- Locks the folding leg of an engine stand, up or down; pulled and refitted by hand.
- Datum: the outer face of the channel on the side where the pin goes in.
- Passes through the channel, 62 mm wide outside with 5 mm walls, and through the leg between them, a tube 50 mm wide with 3 mm walls. All holes are 12.5 mm.
- Load: 8.7 kN across the pin from the leg, shared by both sides.
- A split ring, 28 mm across in 2 mm wire, serves as the pull.
- On the far side an R-clip of 3 mm wire keeps the pin in.
- Workshop air and oily hands. One per stand, 3,000 a year.

Each side carries 4,350 N from leg wall to channel wall, whose middles are 5 mm apart. On a 12 mm shank that bends to 4,350 × 5 / 170 = 128 MPa, with 38 MPa of shear. C45 steel takes this with margin, and 12 mm slides freely in the holes.

The pin is turned from bar, cross-drilled and zinc plated. A 16 mm head, too big for the hole, stops it at the channel's face. The head is 15 mm high, with a 6 mm eye for the ring. The ring's two turns lie 4 mm wide and bow by 2.8 mm across the 16 mm head, which takes a hole of about 5.5 mm, so a 5 mm eye would be 0.5 mm too tight. The 6 mm eye still leaves 2.5 mm of steel above it.

The clip's 3.5 mm hole is 66 mm from the shoulder, so the wire sits 2.5 mm clear of the far wall and goes in without a struggle. The shank ends at 76 mm, with a 2 mm chamfer that finds the leg's holes when they are slightly out of line.

The model, in CadQuery:

```python
"""Lock pin."""

import cadquery as cq

TUBE_W = 50
T = 5  # bent plate; its inside bend radius is the same
CHANNEL_GAP = TUBE_W + 2
CHANNEL_W = CHANNEL_GAP + 2 * T
PIN_D = 12
PIN_HEAD = 16
EYE_D = 6  # passes both turns of the split ring
EYE_IN = 5.5
LOCK_HEAD = 15
LOCK_L = 76
CLIP_AT = CHANNEL_W + 4
CLIP_HOLE = 3.5


def cross_hole(diameter, z):
    return (
        cq.Workplane("XZ")
        .center(0, z)
        .circle(diameter / 2)
        .extrude(PIN_HEAD, both=True)
    )


def pin(head, length):
    """The shank points down from the shoulder; the ring's eye runs along y."""
    body = (
        cq.Workplane("XY")
        .circle(PIN_HEAD / 2)
        .extrude(head)
        .union(cq.Workplane("XY").circle(PIN_D / 2).extrude(-length))
        .faces("<Z")
        .edges()
        .chamfer(2)
        .faces(">Z")
        .edges()
        .chamfer(1)
    )
    return body.cut(cross_hole(EYE_D, head - EYE_IN))


result = pin(LOCK_HEAD, LOCK_L).cut(cross_hole(CLIP_HOLE, -CLIP_AT))
```
